Closing the front of a vane pump's second stage, this part (3,000 a year) stands in oil, which may enter only through its nozzle, and carries a Ø17.97 journal of a rotor loaded by 77 N. In mm from the shaft, u towards the inlet and v up, the stator behind is 72 wide from v −36 to 34, with five M5 screws on a Ø63 circle centred at v −3.5 (one at its top), two Ø5 dowels at (28, −21) and (−29, −19) and an oil gallery at (30.5, −2). The front takes a Ø30 × 7 shaft seal, the nozzle's Ø6 × 6 shank at (23.7, −2), an M4 lever screw at (20, 9) and a Ø4 stop pin, 9 deep, at (−9.2, 21.1); a Ø9.9 ballast tube enters the top at u −22, 9 behind the front, down to v 25, and feeds air to the stator at (−22, 7.5).

The shaft seal takes 7 mm, and I leave 11 mm behind it for the bearing, which makes the cover 18 mm thick. The bearing runs straight in the cast iron at 77 / (18 × 11) = 0.39 MPa at most. The back face is ground, because it also closes the chamber. Without the seal, oil could creep in along the journal and bypass the nozzle.

Nozzle and gallery both lie 2 mm below the shaft's centre. One 3.3 mm cross drilling at that height, 10.5 mm behind the front, therefore joins them and runs on into the bearing. A threaded plug shuts its outer end, and a boss reaching out to 39 mm keeps that plug clear of the gallery.

Ballast air comes down a 3 mm hole from the floor of a 10 mm socket, and meets a 2 mm hole drilled from the back face. Two straight drillings make the turn without a core. The stop pin's hole is 10 mm deep, 1 mm more than the pin needs.

The part in build123d (millimetres):

```python
"""End cover."""

from math import cos, radians, sin
from build123d import *

PITCH = {3: 0.5, 4: 0.7, 5: 0.8, 6: 1}  # ISO 261 coarse
THREAD_DEPTH = {4: 9, 6: 14}
LEAD = 0.5  # lead-in chamfer
STOCK = 2  # on cast faces that are machined
BALLAST = (-95, -22)
OFFSET = 3.5
DRIVE_T, HIGH_T, MIDDLE_T, LOW_T, COVER_T = 12, 32, 24, 18, 18
HIGH_X = -DRIVE_T - HIGH_T
MIDDLE_X = HIGH_X - MIDDLE_T
LOW_X = MIDDLE_X - LOW_T
COVER_X = LOW_X - COVER_T
STACK_TOP, STACK_W, STACK_BOTTOM, STACK_CIRCLE = 34, 72, -36, 63
STACK_SCREWS = [(STACK_CIRCLE / 2 * sin(radians(a)), STACK_CIRCLE / 2 * cos(radians(a)) - OFFSET) for a in range(0, 360, 72)]
DOWELS, DOWEL_D = [(28, -21), (-29, -19)], 5  # uneven, so that each piece fits one way
DRIVE_W = 78
JOURNAL_D, SEAL_D, SEAL_L = 18, 30, 7  # ISO 6194 lip seal
BALLAST_SOCKET = 10
SOCKET_L = 9
BALLAST_V = 7.5
AIR_D = 3
JET_D = 2
OIL_V = -2
GALLERY_D = 3
OILWAY_D = 3.3
OILWAY_TAP = 6
GALLERY = (30.5, OIL_V)
COVER_WAY = (DRIVE_W / 2, 7, 10.5)
NOZZLE = (23.7, OIL_V)
LAND_V = 3.7
SHANK_D = 6
SHANK_L = 6
PIVOT = (NOZZLE[0] - LAND_V, 9)
LEVER_V = 13
LEVER_W = 8
LEVER_LIFT = 4
STOP_D = 4
STOP_HOLE = 4.03
STOP_IN = 9
STOP_ARM = 30
STOP_PIN = tuple((Pos(PIVOT) * Rot(0, 0, -LEVER_LIFT) * Pos(-STOP_ARM, LEVER_V - PIVOT[1] + (LEVER_W + STOP_D) / 2)).position)[:2]


def facing(way, *points):
    return Locations(*[Plane(point, z_dir=way) for point in points])


def tapped(d, depth=None):
    depth = depth or THREAD_DEPTH[d]
    Hole(d / 2, depth)
    Hole((d - PITCH[d]) / 2, depth + 3 * PITCH[d])


def stack_casting(thickness, stock=0):
    """The common outline of the stators, middle plate and end cover, with stock on the faces that are cut."""
    half = [(22, STACK_BOTTOM), (STACK_W / 2, -24), (STACK_W / 2, STACK_TOP + STOCK)]
    with BuildPart() as casting:
        with BuildSketch(Plane.XY.offset(-stock)) as outline:
            Polygon(*half, *[(-u, v) for u, v in reversed(half)], align=None)
            with Locations(GALLERY):
                Circle(DRIVE_W / 2 - GALLERY[0])
            fillet(outline.vertices().filter_by(lambda corner: corner.Y < STACK_TOP and corner.X < STACK_W / 2 + 1), 6)
        extrude(amount=thickness + 2 * stock, taper=1)
    return casting.part


def stack_piece(thickness, gallery_depth=None):
    add(stack_casting(thickness))
    split(bisect_by=Plane.XZ.offset(-STACK_TOP))
    with Locations(*STACK_SCREWS):
        Hole(2.75)
    with Locations(*DOWELS):
        Hole(DOWEL_D / 2)
    with Locations((*GALLERY, thickness)):
        Hole(GALLERY_D / 2, gallery_depth)


def oilway(start, end, z):
    with facing((start, 0, 0), (start, OIL_V, z)):
        Hole(2, OILWAY_TAP)
        Hole(OILWAY_D / 2, abs(start - end))


def on_top(z, *places):
    return facing((0, 1, 0), *[(u, STACK_TOP, z) for u in places])


with BuildPart() as cover:
    stack_piece(COVER_T, COVER_T - COVER_WAY[2])
    Hole(JOURNAL_D / 2)
    with facing((0, 0, -1), (0, 0, 0)):
        CounterSinkHole(SEAL_D / 2, SEAL_D / 2 + LEAD, SEAL_L, 90)
    oilway(*COVER_WAY)
    with on_top(BALLAST[0] - COVER_X, BALLAST[1]):
        CounterSinkHole(BALLAST_SOCKET / 2, BALLAST_SOCKET / 2 + LEAD, SOCKET_L, 90)
        Hole(AIR_D / 2, STACK_TOP - BALLAST_V + 1.5)
    with Locations((BALLAST[1], BALLAST_V, COVER_T)):  # a vane always stands between this jet and the inlet
        Hole(JET_D / 2, LOW_X - BALLAST[0])
    with Locations(NOZZLE):
        Hole(SHANK_D / 2, SHANK_L + 1)
        Hole(JET_D / 2, COVER_WAY[2])
    with Locations(PIVOT):
        tapped(4)
    with Locations(STOP_PIN):
        Hole(STOP_HOLE / 2, STOP_IN + 1)

result = cover.part
```
